A 9.6 mm motor cable runs up the end wall of an indoor oil-mist collector, over its roof and up the rolled side of its blower housing, and cable ties must hold it at eight points 120 to 150 mm apart. Design one tie point that serves all eight: it sits on flat steel sheet 2 or 3 mm thick, or lengthwise on a cylinder of 340 mm outside radius, and it must carry the cable past a roof lip that stands 4 mm out from the wall. The sheets enclose oily air and must not be pierced; the tie point bears only the cable's weight and the pull of the tie, and 960 are needed a year.

The cable has to be tied to sheet that cannot be drilled, flat in some places and curved in others. A small hat-shaped strip answers both, because its feet can be welded on without a hole. It is laser cut from 2 mm mild steel and formed over a mandrel.

The cable lies lengthwise on top and the tie goes round cable and strip together, through an opening 24 mm long and 10 mm high. The top stands 12 mm off the sheet, so the cable passes the 4 mm roof lip with 8 mm to spare.

The strip is only 12 mm wide. On the 340 mm radius its flat feet then gap by 6² / (2 x 340) = 0.05 mm at their edges, which a weld closes, so one part suits wall, roof and housing. Each foot reaches 14 mm beyond its upright, which gives the weld room.

CAD program (CadQuery, mm):

```python
"""Cable bridge."""

import cadquery as cq

WALL = 2
BRIDGE_SPAN = 24
BRIDGE_FOOT = 16
BRIDGE_H = 12
BRIDGE_W = 12

span = BRIDGE_SPAN
foot = BRIDGE_FOOT
rise = BRIDGE_H - WALL
t = WALL
length = BRIDGE_W

y = span / 2

section = [
    (-y - foot, 0), (-y, 0), (-y, rise), (y, rise), (y, 0), (y + foot, 0),
    (y + foot, t), (y + t, t), (y + t, rise + t), (-y - t, rise + t), (-y - t, t), (-y - foot, t),
]


def at_bend(edge):
    """Whether an edge lies at a bend, not at the end of a foot."""
    return abs(edge.Center().y) < y + foot / 2


def inside(edge):
    """Whether an edge lies between the underside of the feet and the top."""
    return t / 2 < edge.Center().z < rise + t / 2


# Inside radii are one thickness, outside radii are two
result = (
    cq.Workplane("YZ")
    .polyline(section)
    .close()
    .extrude(length / 2, both=True)
    .edges("|X")
    .filter(lambda e: at_bend(e) and inside(e))
    .fillet(t)
    .edges("|X")
    .filter(lambda e: at_bend(e) and not inside(e))
    .fillet(2 * t)
)
```
